The front wheel of a rubber crawler turns on a fixed axle, carried by a sliding yoke. The yoke has a cross plate at the back and one arm on each side of the wheel. Design the arm.

Datum is the axle's centre. The cross plate's front face is 181 mm behind it, and the arm is welded there. The axle is 30 mm in diameter and must neither turn nor slide in the arms. The wheel's hub with its washers is 80.2 mm wide, and the frame's side plates stand 134 mm apart. Rails on those plates leave a gap 62.4 mm high, in which the arm slides. Ahead of the axle there is 100 mm of room.

A spring behind the cross plate pushes with up to 29 kN, shared by the two arms. Mud and grit get in. Eight arms a year.

Between hub and side plate there are 26.9 mm. Plate of 25.4 mm fills that and leaves 1.2 mm to the side plate and 0.3 mm at the hub's washer. The arm is 60 mm high, so it slides in the rails with 1.2 mm above and below, which lets grit through.

Each arm takes 14.5 kN in compression. On 25.4 × 60 mm that is under 10 MPa, and the axle's hole sees 19 MPa. Plain S355 is ample and welds well to the cross plate, so the arm is plasma-cut. The 30 mm hole is bored after welding, in line with the other arm's.

The arm runs 45 mm past the axle's centre. That leaves 30 mm of metal ahead of the hole, enough for an M8 thread from the front end. A 25 mm set screw in it clamps the axle and ends 5 mm below the surface. The two front corners are rounded to 8 mm.

CAD program (CadQuery, mm):

```python
"""Yoke arm. x is forward and z up; the axle's centre lies at x = 600, z = 0, and y = 0 is the arm's middle plane."""

import cadquery as cq

T19 = 19.05
T25 = 25.4
AXLE_X = 600
SPRING_X = (160, 400)
YOKE_HIGH = 60
YOKE_END = 645

arm = (
    cq.Workplane("XY", origin=(SPRING_X[1] + T19, 0, 0))
    .box(YOKE_END - SPRING_X[1] - T19, T25, YOKE_HIGH, centered=(False, True, True))
    .edges("|Y and >X")
    .fillet(8)
)
axle_hole = cq.Workplane("XZ", origin=(AXLE_X, 0, 0)).circle(30 / 2).extrude(T25, both=True)
end_hole = cq.Workplane("YZ", origin=(AXLE_X, 0, 0)).circle(8 / 2).extrude(YOKE_END - AXLE_X)

result = arm.cut(axle_hole).cut(end_hole)
```
